This part joins a robot wrist to the torque sensor that drives it, at up to 54 N·m. The datum is the sensor's rim face. The rim is Ø65.93, with eight M4 threads on Ø59 at every 45° from 0° and a Ø3 dowel at 22.5°. Screw heads on its hub stand 2.5 mm proud within Ø47. The wrist's plate lies 12 mm ahead in a Ø72 pocket and has a Ø27 bore. Its M4 screws can only be driven from inside the wrist, on a Ø36 circle divided by seven: a Ø3 dowel at 0°, screws at the other six. A Ø3.2 harness passes through the middle. 300 a year.

The sensor's screws lie on a wide circle and the wrist's on a narrow one, so a disc has to carry torque from one to the other. It is turned from 6061 in two chuckings, and both rings of holes are milled in one set-up so that their angles agree.

A 3 mm skirt with a Ø66 bore centres it on the rim, and its Ø71.96 outside centres the wrist. Behind, a Ø50 recess 5 mm deep clears the hub's screw heads. That leaves 7 mm of metal for the wrist's M4 threads.

The rim screws sit in Ø8 counterbores 4.5 mm deep, so their heads stay under the face that the wrist lies on. The narrow circle works hardest: 54 / (0.018 × 6) = 500 N a screw, which friction carries if each clamps with 3.3 kN at a coefficient of 0.15. The dowels fix the angle.

The part in build123d (millimetres):

```python
"""Wrist coupling. The sensor's rim face lies at z = 30.5, and +Z points to the wrist's plate."""

import math
from types import SimpleNamespace as Sizes
from build123d import *

SEAM = 1  # gap between two links, closed by a lip ring
HOUSING_FLANGE = 3
PILOT = 3
COIL_GAP = 2
BEARING_LIP = 1.5
SPOKE_RELIEF = 0.5
RIM_SCREWS = 8
DOWEL_TURN = 22.5
POST_OVER = 10
SPREADER_T = 6.5
THERMAL_GAP = 0.4
TIGHT = -0.02
SMALL_DOWEL = 3
SMALL_DOWEL_L = 8


def drive(**given):
    """One size of joint. z points to its output, and z = 0 is the face of the reducer's flange."""
    d = Sizes(**given)
    d.stack_top = d.in_z - 3.5
    d.stack_end = d.stack_top - d.stack
    d.wall_top = d.stack_end - d.coil_ends - COIL_GAP
    d.bearing_floor = d.wall_top - d.bearing_w - d.wave.high
    d.wall_end = d.bearing_floor - BEARING_LIP
    d.brake_end = d.wall_end - d.brake_l
    d.shaft_end = d.brake_end - 4
    d.post = d.brake_l + POST_OVER
    d.spreader_z = d.wall_end - d.post
    d.board_z = d.spreader_z - SPREADER_T - THERMAL_GAP
    d.reader_d = d.ring_d + 11
    d.top = d.out_z + d.sensor_t
    d.hub_top = d.top - SPOKE_RELIEF
    d.tube_body = d.tube + 1
    # The face that the next link is screwed to; sunk is how far it reaches into that link.
    d.face = Sizes(d=d.sensor_d, sunk=d.top + HOUSING_FLANGE - d.recess - SEAM, plate=d.plate, bore=d.hub_d + 3, pcd=d.rim_pcd, screw=d.rim_screw, screw_l=d.rim_screw_l,
                   turns=[k * 360 / RIM_SCREWS for k in range(RIM_SCREWS)], dowel=d.dowel, dowel_turn=DOWEL_TURN)
    return d


NANO_FIT = Sizes(name="Molex Nano-Fit, 6 poles, 8 A, for 0.13 to 0.52 mm2", w=8.5, h=6.1, deep=9.6, out=6, mouth=Plane((1.4, 0, 9.6), (0, 1, 0), (0, 0, 1)),
                 pins=[(0.8, 0, 7, 8)], pegs=[])
SMALL_TAIL = dict(family="small", in_screw=3, tail=15, tail_bore=12, flats=13.8, tube=10, tube_bore=8, journal=10, tube_bearing="6700", tube_bearing_d=15, keep_screw=2, bearing="6802", bearing_d=24, bearing_w=5, lip_d=18,
                  wave=Sizes(d=23.6, bore=19.8, t=0.3, high=1.2), brake_d=43, brake_pcd=37, small_screw=2.5, stud=4, post_pcd=50, board_d=57, ring_d=30, ring_screw_l=8,
                  lead_r=24, lead_hole=4.5, dowel=SMALL_DOWEL, dowel_l=SMALL_DOWEL_L, harness_d=3.2, plug=NANO_FIT, motor_pins=[(0.8, 0, 4.5, 8)], brake_l=10, brake_screw_l=10)
SIZE_17 = drive(size=17, ratio=100, gear="standard", gear_nm=(24, 39, 54), rated=24, peak=54, motor_nm=0.5, amps=4.1, brake_nm=0.3,
                od=80, flange=7, pcd=74, count=12, screw=3, screw_l=16, body=64, depth=28.5, bore=19, recess=22, seat_ring=8,
                out_z=20, out_d=54, out_pcd=40, out_count=12, out_screw=3, out_screw_l=14, in_z=-35.5, in_d=32, in_pcd=25.5, in_standard="ISO4762",
                stator=60, stack=10, coil_ends=4.5, gap_d=43, rotor_bore=33, stator_rim=1.8, lead_d=3,
                sensor_d=66, sensor_t=10.5, hub_d=47, spoke_w=9, slot_w=3, band=2.5, rim_pcd=59, rim_screw=4, rim_screw_l=16, plate=6,
                grams=(530, 160, 75, 64, 72, 50, 80), **SMALL_TAIL)
WRIST_COUPLING_T, WRIST_COUPLING_ROOM, WRIST_COUPLING_SUNK = 12, 5, 4.5
WRIST_FACE = Sizes(d=72, sunk=SIZE_17.face.sunk + WRIST_COUPLING_T, plate=6, bore=27, pcd=36, screw=4, screw_l=12, turns=[k * 360 / 7 for k in range(1, 7)],
                   dowel=SMALL_DOWEL, dowel_turn=0)
CLEAR = {2: 2.2, 2.5: 2.9, 3: 3.4, 4: 4.5, 5: 5.5, 6: 6.6, 8: 9}


def circle_of(pcd, count, start=0):
    return [(pcd / 2 * math.cos(a), pcd / 2 * math.sin(a)) for a in (math.radians(start + k * 360 / count) for k in range(count))]


def at_turns(pcd, turns):
    return [circle_of(pcd, 1, turn)[0] for turn in turns]


def on(z, points):
    return Locations(*[(x, y, z) for x, y in points])


def broken(points):
    """The corners of a profile; a third number chamfers that corner."""
    out = []
    for before, p, after in zip([points[-1], *points], points, [*points[1:], points[0]]):
        here = Vector(p[0], p[1])
        ends = [here + (Vector(q[0], q[1]) - here).normalized() * p[2] for q in (before, after)] if len(p) > 2 else [here]
        out += [(v.X, v.Y) for v in ends]
    return out


def outline(points, plane=Plane.XY, radius=0):
    with BuildSketch() as sketch:
        add(Face(Wire.make_polygon(broken(points))))
        if radius:
            fillet(sketch.vertices(), radius)
    face = sketch.sketch.face()
    return plane * (face if face.normal_at().Z > 0 else -face)


def half(points):
    """A half section (radius, z), to revolve about Z."""
    return outline(points, Plane.XZ)


def wrist_coupling_profile():
    d, f = SIZE_17, WRIST_FACE
    start, end, room, r = d.top - PILOT, d.top + WRIST_COUPLING_T, d.top + WRIST_COUPLING_ROOM, f.d / 2 - 0.02
    return [(d.sensor_d / 2, start, 0.5), (r, start, 0.3), (r, end, 0.5), (f.bore / 2, end, 0.5), (f.bore / 2, room), (d.face.bore / 2, room),
            (d.face.bore / 2, d.top), (d.sensor_d / 2, d.top)]


d, f = SIZE_17, WRIST_FACE
end = d.top + WRIST_COUPLING_T
with BuildPart() as part:
    revolve(half(wrist_coupling_profile()), Axis.Z)
    with on(end, at_turns(d.rim_pcd, d.face.turns)):
        CounterBoreHole(CLEAR[d.rim_screw] / 2, 4, WRIST_COUPLING_SUNK, WRIST_COUPLING_T)
    with on(end, at_turns(d.rim_pcd, [DOWEL_TURN])):
        Hole(d.dowel / 2 + 0.05, WRIST_COUPLING_T)
    with on(end, at_turns(f.pcd, f.turns)):
        Hole(f.screw / 2)
    with on(end, at_turns(f.pcd, [f.dowel_turn])):
        Hole((f.dowel + TIGHT) / 2)

result = part.part
```
